At the tip of a drone's spray boom a two-part casing holds an atomizer and a shut-off valve. Design the half on the +y side; the other closes against it on the plane y = 0. x runs outward from the atomizer, z up from the boom's axis.

- Boom: 25 mm tube, ends at x = -196, with a 5.2 mm cross hole along y at x = -214.
- Valve: at x = -128, upright, held by a 20 mm neck between z = -18.4 and -15. Above the neck it is 30 mm across, up to z = 24, and a cable passes over it.
- Atomizer: hangs from a 22 mm neck, 3 mm high, at x = 0, z = -18, its top leaning 6° inboard. Above the neck is a 28 mm flange, 2.4 mm thick.
- Hose: 13 mm, leaves the tube and turns down between x = -192 and -164.

The atomizer pulls down with 10 N at worst. The casing hangs in rotor wash and pesticide mist, and must open for service. 40,000 a year.

Splitting the casing lengthwise lets every neighbour be laid into one half and trapped by the other. So the openings are half-round notches along the split: 25 mm for the tube, 20 mm for the valve's neck, 22 mm for the atomizer's, and a slot for the hose. The 2.2 mm floor sits in the two necks and carries both units without screws of their own.

It is moulded in PA6-GF30 and drawn off sideways. The skin follows its contents: highest, 39 mm, over the valve and its cable, and low at the atomizer.

The atomizer's 10 N acts about 214 mm from the tube's grip, which makes 2.1 N m. The tube goes in 36 mm and is held at two places 31 mm apart, in the 2.2 mm end wall and in a rib near its end; the skin between them stands clear of it. They take the moment with about 70 N each, which is under 2 MPa on the nylon. A 5 mm peg enters the cross hole, so the head can neither turn nor slide off.

Four bosses take M3 through-screws, which open again and don't wear a plastic thread.

CAD program (build123d, mm):

```python
"""Head shell A."""

import math
from build123d import *

DRAFT = 1.5
BAR_D = 25
ATOMIZER_LEAN, ATOMIZER_Z, VALVE_X = 6, -18, -128
HEAD_ROWS = [(-232, 16, -20, 16), (-200, 18, -23, 17), (-185, 19, -22, 20), (-156, 23, -18, 36), (-128, 24, -18, 39), (-100, 24, -18, 38), (-30, 22, -21.1, 17), (4, 21, -17.5, 6), (22, 16, -15.6, -2)]
HEAD_WALL, HEAD_SCREWS, HEAD_TUBE, HEAD_KEY = 2.2, [(-186, 9), (-154, -6), (-100, -6), (-34, -8)], -196, -214
X, Y, Z = Vector(1, 0, 0), Vector(0, 1, 0), Vector(0, 0, 1)
CUT = Mode.SUBTRACT
ASIDE = Mode.PRIVATE
ACROSS_Y = Plane((0, 0, 0), x_dir=X, z_dir=-Y)  # sketched in x and z; its height runs to -y


def tan(degrees):
    return math.tan(math.radians(degrees))


def span(x0, x1, y0, y1, r=0):
    return [(x0, y0, r), (x1, y0, r), (x1, y1, r), (x0, y1, r)]


def outline(points, plane=Plane.XY, height=0, inset=0):
    """A sketch through (u, v) or (u, v, corner radius), moved in by inset."""
    if sum(a[0] * b[1] - b[0] * a[1] for a, b in zip(points, [*points[1:], points[0]])) < 0:
        points = points[::-1]
    spots, path = [Vector(p[0], p[1], height) for p in points], []
    for k, p in enumerate(points):
        come, go = (spots[k] - spots[k - 1]).normalized(), (spots[(k + 1) % len(spots)] - spots[k]).normalized()
        corner, turn = spots[k] + Z.cross(come + go) * (inset / (1 + come.dot(go))), math.atan2(come.cross(go).Z, come.dot(go))
        if len(p) > 2 and p[2]:
            r = max(p[2] - inset * math.copysign(1, turn), 0.2)
            reach, bulge = r * math.tan(abs(turn) / 2), r / math.cos(turn / 2) - r
            path.append((corner - come * reach, corner + (go - come).normalized() * bulge, corner + go * reach))
        else:
            path.append((corner,))
    edges = []
    for here, there in zip(path, [*path[1:], path[0]]):
        edges += [Edge.make_three_point_arc(*here)] if len(here) > 1 else []
        edges += [Edge.make_line(here[-1], there[0])] if (here[-1] - there[0]).length > 1e-6 else []
    return Face(Wire(edges)).transform_shape(plane.reverse_transform)


def rib(points, start, end, draft=DRAFT, plane=Plane.XY):
    """A drafted solid, for patterns."""
    return Solid.make_loft([outline(points, plane, h, abs(h - start) * tan(draft)).outer_wire() for h in (start, end)], ruled=True)


def peg(at, along, d, length, draft=DRAFT):
    """A round boss or core pin, d across at its foot."""
    plane = Plane(Vector(at), z_dir=Vector(along))
    return Solid.make_cone(d / 2, d / 2 - length * tan(draft), length, plane) if draft else Solid.make_cylinder(d / 2, length, plane)


def brick(x0, x1, y0, y1, z0, z1):
    return Solid.make_box(abs(x1 - x0), abs(y1 - y0), abs(z1 - z0), Plane((min(x0, x1), min(y0, y1), min(z0, z1))))


ATOMIZER = Plane((0, 0, ATOMIZER_Z), x_dir=X.rotate(Axis.Y, -ATOMIZER_LEAN), z_dir=Z.rotate(Axis.Y, -ATOMIZER_LEAN))
STEM_D, VALVE_NECK = 22, 20


def head_skin(wall=0.0):
    """The +y half of the boom's head, and a little of the other."""
    sections = []
    for k, (x, half, under, crown) in enumerate(HEAD_ROWS):
        end = (k == 0) - (k == len(HEAD_ROWS) - 1)
        plane = Plane((x + end * wall, 0, 0), x_dir=Y.rotate(Axis.Z, -2 * end), z_dir=X.rotate(Axis.Z, -2 * end))
        sections.append(outline([(-4, under - 0.1), (half, under + 0.5, 3.5), (half, crown - 0.3 * (crown - under), 4), (0.5 * half, crown - 0.4, 4), (-4, crown + 0.1)], plane, inset=wall))
    return loft(sections, ruled=True, mode=ASIDE)


def head_openings():
    """Notches along the split, for the tube, the hose, the valve and the atomizer."""
    return [peg((HEAD_TUBE, 0, 0), -X, BAR_D, 60, 0), peg((VALVE_X, 0, -28), Z, VALVE_NECK, 16, 0), peg(ATOMIZER.origin - ATOMIZER.z_dir * 8, ATOMIZER.z_dir, STEM_D, 13, 0),
            rib(span(-192, -164, -7, 7, 6.9), -30, -12, 0)]


side = 1

with BuildPart() as shell:
    with BuildPart(mode=ASIDE) as room:
        add(head_skin(HEAD_WALL))
        add([*[peg((x, 30, z), -Y, 13, 30, 0.6) for x, z in HEAD_SCREWS], rib(span(HEAD_TUBE - 5, HEAD_TUBE - 2.4, -30, 30), -30, 0, 0.6, ACROSS_Y)], mode=CUT)
    add(head_skin())
    add([room.part, *head_openings()], mode=CUT)
    add(peg((HEAD_KEY, 15.6, 0), -Y, 5, 5))
    add([*[peg((x, 4, z), Y, 8.2, 30, -0.6) for x, z in HEAD_SCREWS], *[peg((x, 4, z), -Y, 3.5, 5, 1) for x, z in HEAD_SCREWS], brick(-300, 50, -10, 0, -50, 50)], mode=CUT)
    if side < 0:
        mirror(about=Plane.XZ, mode=Mode.REPLACE)

result = shell.part
```
